The last piece of a robot arm: grippers bolt to it, and it turns with the output of the last gear. Distances run from the tool face, in mm.

- Tool side to ISO 9409-1-31.5-4-M5: pilot 40, recess 20, four M5 on a 31.5 circle at 45°, 135°, 225° and 315°, 5 mm dowel hole at 0°.
- Gear side: output face at 9, diameter 36. It has twelve M3 threads, 6 deep, on a 29 circle, at 15° and every 30° from there.
- The gear's fixed case begins at 12.
- A lip seal for a 40 mm shaft sits from 6.5 to 10.5.
- Load: 5 kg, 8.4 N m of tilting, 23 N m peak about the axis.
- Grippers are changed often; coolant splashes.
- 1,000 a year.

Frequent gripper changes wear threads and pilot, and a seal runs on the outside, so I turn the flange from C45 and nickel plate it. The 40 mm pilot simply continues inward as the seal's track.

The body is 9 mm thick over the gear. A rim 1.5 mm higher centres it on the 36 mm output and stays 1.5 mm clear of the fixed case.

Only six of the gear's twelve threads are used, in pairs round 90°, 180° and 270°. That leaves room for the four tool threads and for the dowel at 0°. Six M3 screws of class 12.9 at about 3.9 kN each hold 6 × 3.9 × 0.15 × 14.5 = 51 N m by friction, against 23. Their heads sit 0.5 mm below the tool face on 5.5 mm of steel. The dowel hole is reamed 6 deep, and its drill stops 1.1 mm short of the gear face.

The four tool threads stop short too. Tapped 8 deep, they would be drilled 9.6 deep, right through the 9 mm body, and coolant could creep past the gripper's screws to the gear, behind the seal. So they are 6 deep, drilled 7.6: the drill's point ends at 8.4 and leaves 0.6 mm of steel. Six mm of M5 thread is enough in C45, but gripper screws must reach no more than 6 mm in.

The model, in OpenSCAD:

```openscad
// Tool flange.

$fn = 96;
eps = 0.01;

WRIST = 86.5;
WRIST_FACE = 54;
PITCH = 0.8;  // M5
CLEAR = 3.4;  // M3, ISO 273, medium
POINT = tan(20);  // height of a 140 degree drill point over its radius

// the gear of the arm's last two joints, 5 and 6: a flat cup unit of size 17, 62 x 26
GEAR_FLANGE = 11;
GEAR_DEPTH = 15;
GEAR_OUT_D = 36;
GEAR_OUT_PCD = 29;

OUTPUT_ANGLES = [for (a = [90, 180, 270], s = [-15, 15]) a + s];  // in pairs, between the tool's threads
PROUD = 3;  // an output flange stands out of its gear as a pilot
OUTPUT_GRIP = 5.5;  // wall under an axis' output screws
J6_SINK = 2.5;
J6_SEAT = WRIST_FACE - J6_SINK + GEAR_FLANGE;

// ISO 9409-1-31.5-4-M5; the threads' drill stops short of the gear face
TOOL_D = 40;
TOOL_PCD = 31.5;
TOOL_THREAD = [5, 6];  // diameter, depth
TOOL_RECESS = [20, 6];
TOOL_DOWEL = [5, 6];
TOOL_T = WRIST - J6_SEAT - GEAR_DEPTH;
TOOL_SINK = TOOL_T - OUTPUT_GRIP;
COUNTERBORE_D = 6;

// Places children on a bolt circle.
module ring(pcd, angles) {
    for (a = angles)
        rotate([0, 0, a]) translate([pcd / 2, 0, 0]) children();
}

// A threaded or reamed hole, up from z = 0, with the deeper drill that goes first.
module drilled(d, depth, drill_d, drill_depth) {
    rotate_extrude()
        polygon([
            [0, -eps],
            [d / 2, -eps],
            [d / 2, depth],
            [drill_d / 2, depth],
            [drill_d / 2, drill_depth],
            [0, drill_depth + POINT * drill_d / 2]
        ]);
}

// The half section of the flange with broken edges. z = 0 is the tool's face.
module tool_flange_section(edge = 0.3) {
    top = TOOL_T + PROUD / 2;
    r = TOOL_D / 2;
    recess_r = TOOL_RECESS[0] / 2;
    out_r = GEAR_OUT_D / 2;
    polygon([
        [recess_r + edge, 0],
        [r - edge, 0],
        [r, edge],
        [r, top - edge],
        [r - edge, top],
        [out_r + edge, top],
        [out_r, top - edge],
        [out_r, TOOL_T],
        [0, TOOL_T],
        [0, TOOL_RECESS[1]],
        [recess_r, TOOL_RECESS[1]],
        [recess_r, edge]
    ]);
}

difference() {
    rotate_extrude() tool_flange_section();

    ring(GEAR_OUT_PCD, OUTPUT_ANGLES) {
        // counterbores
        translate([0, 0, -eps])
            cylinder(d = COUNTERBORE_D, h = TOOL_SINK + eps);
        // output screws
        translate([0, 0, TOOL_SINK - eps])
            cylinder(d = CLEAR, h = OUTPUT_GRIP + 0.3 + eps);
    }

    // tool screws
    ring(TOOL_PCD, [45 : 90 : 315])
        drilled(TOOL_THREAD[0], TOOL_THREAD[1], TOOL_THREAD[0] - PITCH, TOOL_THREAD[1] + 2 * PITCH);

    // tool dowel
    ring(TOOL_PCD, [0])
        drilled(TOOL_DOWEL[0], TOOL_DOWEL[1], TOOL_DOWEL[0] - 0.2, TOOL_DOWEL[1] + 1);
}
```
